An above-knee prosthesis hangs from the wearer's thigh by suction, and this part holds the limb and passes its load to the leg. Heights are from the seat of the joint below. The limb measures about 118 × 122 mm at 105 mm and 154 × 156 mm at 275 mm, and differs for each of 1,500 wearers a year. A 48 mm square steel plate, its top at 22 mm, has four M6 threads on a 36 mm square; a 54 mm square clamping plate, 4 mm thick, lies inside. A 16 mm air valve must fit the wall. A 4 mm key must reach the joint's four set screws, at front, rear and both sides, on lines that cross the axis at 11.4 mm and fall 14° outward. The calf, 75 mm wide, swings up behind the joint; with the knee fully bent it stands 29 mm high at 35 mm behind the axis, and climbs rearward from there at 35°. The worst load is 1,226 N, 135 mm ahead of the axis. Sweat and rain reach everything.

Every limb differs, so a mould would serve once. Powder printing in PA12 makes each socket straight from a scan.

The load bends the joint with 1,226 × 0.135 = 166 N m. No fibres tie the plate in, so the floor does that work: it is 24 mm thick, and 20 mm under the recess that sets the clamping plate flush. I estimate 16 MPa there and 21 at the edge of the front screw holes; fatigue is still to be tested. The limb's wall is 5 mm, and the brim is rounded 2 mm against the skin.

Four 6.6 mm holes take the screws, each with a 12 mm counterbore, 2 mm deep, for an O-ring that keeps the suction. A boss thickens the wall round the air valve.

Below the floor a 4 mm skirt hides the joint. It is cut away 79 mm wide at the rear, which leaves the calf 2 mm a side. Above the cut the socket's rear slopes up and back, about 3 mm clear of the fully bent calf. The front screw is reached under the skirt's edge; the side screws need 5.5 mm key holes.

The model, in build123d:

```python
"""Socket. Printed to each wearer's limb."""

import functools
import math
from bisect import bisect
from collections import namedtuple
from itertools import accumulate
from build123d import *

PYRAMID_ROOT = 3
PYRAMID_NECK = 12
UNDERCUT = 14
SET_BEARS = 9.5
PLATE_TO = 22
PLATE_CORNER = 7
PLATE_HOLES = 36
SOCKET_ROWS = [(-16, 44, -46, -10, 24, 2.4, 2.5), (-2, 50.5, -54, -10, 26, 2.4, 2.5), (12, 52.5, -57, -10, 27, 2.4, 2.6), (24, 53.5, -59, -10, 28, 2.4, 2.8), (36, 55, -60, -8, 39.5, 2.3, 2.6),
               (55, 57, -62, -5, 54, 2.2, 2.3), (105, 64, -68, -2, 64, 2.1, 2.1), (185, 74, -76, 0, 74, 2.1, 2.1), (275, 82, -84, 0, 82, 2.1, 2.1)]
SOCKET_WALL, SKIRT_WALL, SOCKET_FLOOR, SOCKET_PLATE_W, SOCKET_PLATE_T = 5, 4, 24, 54, 4  # the floor carries the leg's moment into the wall
FLOOR_SEAL_D, FLOOR_SEAL_DEEP, PRINT_PLAY = 12, 2, 0.4
ARCH = [(0, 1), (18, -1), (32, -6.5), (42, -11), (48, -8), (56, 4)]  # x, height
TUNNEL_W, KEY_HOLE_D = 79, 5.5
BRIM, BRIM_R = [(-95, 268), (-45, 262), (10, 232), (60, 218), (95, 220)], 2  # x, height
VALVE_X, VALVE_H, VALVE_D = 64, 70, 16
BOTTOM = (Align.CENTER, Align.CENTER, Align.MIN)
UP = (0, 0, 1)
LEFT = (-1, 0, 0)
POINT = 0.5 / math.tan(math.radians(59))  # height of a drill's point, in diameters
REAM_STOCK = 0.2
REAM_SHORT = 0.7


def sin(degrees):
    return math.sin(math.radians(degrees))


def cos(degrees):
    return math.cos(math.radians(degrees))


def tan(degrees):
    return math.tan(math.radians(degrees))


Corner = namedtuple("Corner", "u v radius")


def outline(plane, *points):
    """A closed sketch. A point with a third number is reached by an arc of that radius, a list of points by a spline; a Corner is filleted."""
    with BuildSketch(plane) as sketch:
        with BuildLine():
            here = points[0]
            for step in (*points[1:], points[0]):
                if isinstance(step, list):
                    Spline(here, *step)
                    step = step[-1]
                elif len(step) == 3 and not isinstance(step, Corner):
                    RadiusArc(here, step[:2], step[2])
                elif math.dist(here, step[:2]) > 1e-6:
                    Line(here, step[:2])
                here = step[:2]
        make_face()
        for u, v, radius in (step for step in points if isinstance(step, Corner)):
            fillet(sketch.vertices().sort_by_distance((u, v, 0))[0], radius)
    return sketch.sketch


def half_section(*points):
    """Radius and height of a turned piece."""
    return outline(Plane.XZ, *points)


def both_sides(points):
    """Points right of the middle, with their mirror images, from left to right."""
    return [(-x, z) for x, z in points[::-1] if x] + list(points)


def front_plane(y):
    """Sketch in x and z; extrudes forward."""
    return Plane.XZ.offset(-y)


def hoop(py, pz, qy, qz, x0, x1, widest, full_p, full_q, count):
    """The two halves of a section from p to q in the side view and x0 to x1 across. Fullness 2 is an ellipse, 3 is nearly square."""
    p, q = Vector(0, py, pz), Vector(0, qy, qz)
    middle, fine = p + (q - p) * widest, []
    for k in range(361):
        end, n = (q, full_q) if k < 180 else (p, full_p)
        along, across = abs(cos(k / 2)), abs(sin(k / 2))
        r = (along**n + across**n) ** (-1 / n)
        fine.append(middle + (end - middle) * (along * r) + Vector((x1 - x0) / 2 * across * r, 0, 0))
    run = [0, *accumulate((b - a).length for a, b in zip(fine, fine[1:]))]
    spots = [(bisect(run, s := run[-1] * k / count) - 1, s) for k in range(1, count)]
    side = [fine[i] + (fine[i + 1] - fine[i]) * ((s - run[i]) / (run[i + 1] - run[i])) for i, s in spots]
    ways = [Vector(way * run[-1] / count, 0, 0) for way in (1, -1)]
    halves = [[q, *side, p], [Vector(-v.X, v.Y, v.Z) for v in (p, *side[::-1], q)]]
    return [Edge.make_spline([v + Vector((x0 + x1) / 2, 0, 0) for v in points], ways[::k], parameters=list(range(count + 1)), scale=False) for points, k in zip(halves, (1, -1))]


def even(rows, count):
    """Rows at even steps, on curves that pass through the given ones and never overshoot them."""
    steps = [math.dist(a[:6], b[:6]) for a, b in zip(rows, rows[1:])]
    rates = [[(v - u) / h for u, v in zip(a, b)] for a, b, h in zip(rows, rows[1:], steps)]
    slopes = [rates[0], *([2 * p * q / (p + q) if p * q > 0 else 0 for p, q in zip(a, b)] for a, b in zip(rates, rates[1:])), rates[-1]]
    out = []
    for i in range(count):
        s, k = i * sum(steps) / (count - 1), 0
        while k < len(steps) - 1 and s > steps[k]:
            s, k = s - steps[k], k + 1
        t, h = s / steps[k], steps[k]
        out.append([(1 + 2 * t) * (1 - t) ** 2 * a + t * (1 - t) ** 2 * h * p + t * t * (3 - 2 * t) * b + t * t * (t - 1) * h * q for a, b, p, q in zip(rows[k], rows[k + 1], slopes[k], slopes[k + 1])])
    return out


def inset(rows, wall):
    """The rows of the room inside a wall; a negative wall gives a skin outside."""
    out = []
    for k, row in enumerate(rows):
        before, after = rows[max(k - 1, 0)], rows[min(k + 1, len(rows) - 1)]
        way = Vector(row[2] - row[0], row[3] - row[1]).normalized()
        moves = [Vector(after[i] - before[i], after[i + 1] - before[i + 1]) for i in (0, 2)]
        rises = [abs(m.cross(way).Z) for m in moves]
        p, q = (wall * min(m.length / rise, 3.5) for m, rise in zip(moves, rises))
        rise = rises[0] + (rises[1] - rises[0]) * row[6]
        left, right = (wall * math.hypot(1, (after[i] - before[i]) / rise) for i in (4, 5))
        out.append([row[0] + way.X * p, row[1] + way.Y * p, row[2] - way.X * q, row[3] - way.Y * q, row[4] + left, row[5] - right, *row[6:]])
    return out


def upright(rows):
    """Rows of a body that stands along z, as hoops."""
    return [(front, h, back, h, -half, half, (widest - front) / (back - front), n_front, n_back) for h, half, front, widest, back, n_front, n_back in rows]


def lofted(rows, count=12):
    return Solid.make_loft([Wire([half.trim(t, t + 0.5) for half in hoop(*row, count) for t in (0, 0.5)]) for row in rows])


Bore = namedtuple("Bore", "kind at along d depth pitch lead", defaults=(0, 0))


def flat_bottomed(at, along, d, depth):
    return Bore("flat", at, along, d, depth)


def pilot(hole):
    """Diameter and full depth of the drill that opens a hole."""
    if hole.kind == "tap":
        core = hole.d - hole.pitch
        return round(core * 20) / 20 if core < 3 else round(core + 0.01, 1), hole.depth + 1.6 * hole.pitch
    return (round(hole.d - (REAM_STOCK if hole.d <= 13 else 0.5), 1), hole.depth + REAM_SHORT) if hole.kind == "ream" else (hole.d, hole.depth)


def sink(holes):
    """Cuts a table of holes into the piece that is being built."""
    for hole in holes:
        d, depth = pilot(hole)
        flat = hole.kind in ("flat", "bore")
        mouth = [(0, 0), (hole.d / 2 + hole.lead, 0), (hole.d / 2, hole.lead)]
        shape = half_section(*mouth, (hole.d / 2, hole.depth), (d / 2, hole.depth), (d / 2, depth), (0, depth + (0 if flat else POINT * d)))
        add(Plane(hole.at, z_dir=hole.along) * Solid.revolve(shape.face(), 360, Axis.Z), mode=Mode.SUBTRACT)


def pyramid_face(z):
    return PYRAMID_NECK / 2 + (z - PYRAMID_ROOT) * tan(UNDERCUT)


def set_screw_line(turn, out):
    """A point on a set screw's axis, this far out from the pyramid, and the way in."""
    r, z = pyramid_face(SET_BEARS) + out * cos(UNDERCUT), SET_BEARS - out * sin(UNDERCUT)
    return (r * cos(turn), r * sin(turn), z), (-cos(UNDERCUT) * cos(turn), -cos(UNDERCUT) * sin(turn), sin(UNDERCUT))


SIDES = {"left": 0, "rear": 90, "right": 180, "front": 270}
PLATE_SCREWS = [(x, y) for x in (-PLATE_HOLES / 2, PLATE_HOLES / 2) for y in (-PLATE_HOLES / 2, PLATE_HOLES / 2)]


@functools.cache
def socket_form(wall=0):
    return lofted(inset(even(upright(SOCKET_ROWS), 20), wall), 8)


outer, inner, skirt = socket_form(), socket_form(SOCKET_WALL), socket_form(SKIRT_WALL)
floor, arch = PLATE_TO + SOCKET_FLOOR, both_sides(ARCH)
with BuildPart() as limb:
    add(inner)
    split(bisect_by=Plane.XY.offset(floor))
with BuildPart() as hollow:
    add(skirt)
    split(bisect_by=Plane.XY.offset(PLATE_TO), keep=Keep.BOTTOM)
with BuildPart() as socket:
    add(outer)
    extrude(outline(Plane.XZ, arch[0], arch[1:], (arch[-1][0], -30), (arch[0][0], -30)), 100, both=True, mode=Mode.SUBTRACT)
    extrude(outline(Plane.XZ, BRIM[0], BRIM[1:], (BRIM[-1][0], 300), (BRIM[0][0], 300)), 100, both=True, mode=Mode.SUBTRACT)
    with Locations(Plane((VALVE_X, 0, VALVE_H), z_dir=LEFT)):  # boss for the suction valve
        Cylinder(VALVE_D / 2 + 6, 12, align=BOTTOM)
    add(limb.part, mode=Mode.SUBTRACT)
    fillet(socket.faces().sort_by(Axis.Z)[-1].edges(), BRIM_R)
    add(hollow.part, mode=Mode.SUBTRACT)
    with BuildSketch(front_plane(-20)):  # the calf swings through here
        with Locations((0, PLATE_TO)):
            RectangleRounded(TUNNEL_W, 80, 6, align=(Align.CENTER, Align.MAX))
    extrude(amount=-80, mode=Mode.SUBTRACT)
    with BuildSketch(Plane.XY.offset(floor)):  # the socket plate lies flush
        RectangleRounded(SOCKET_PLATE_W + 2 * PRINT_PLAY, SOCKET_PLATE_W + 2 * PRINT_PLAY, PLATE_CORNER + PRINT_PLAY)
    extrude(amount=-SOCKET_PLATE_T, mode=Mode.SUBTRACT)
    sink([flat_bottomed((x, y, PLATE_TO), UP, d, depth) for x, y in PLATE_SCREWS for d, depth in ((6.6, SOCKET_FLOOR), (FLOOR_SEAL_D, FLOOR_SEAL_DEEP))])
    sink([flat_bottomed((VALVE_X, 0, VALVE_H), LEFT, VALVE_D + PRINT_PLAY, 15)])
    sink([flat_bottomed(*set_screw_line(SIDES[side], 50), KEY_HOLE_D, 15) for side in ("left", "right")])  # a key reaches the set screws

result = socket.part
```
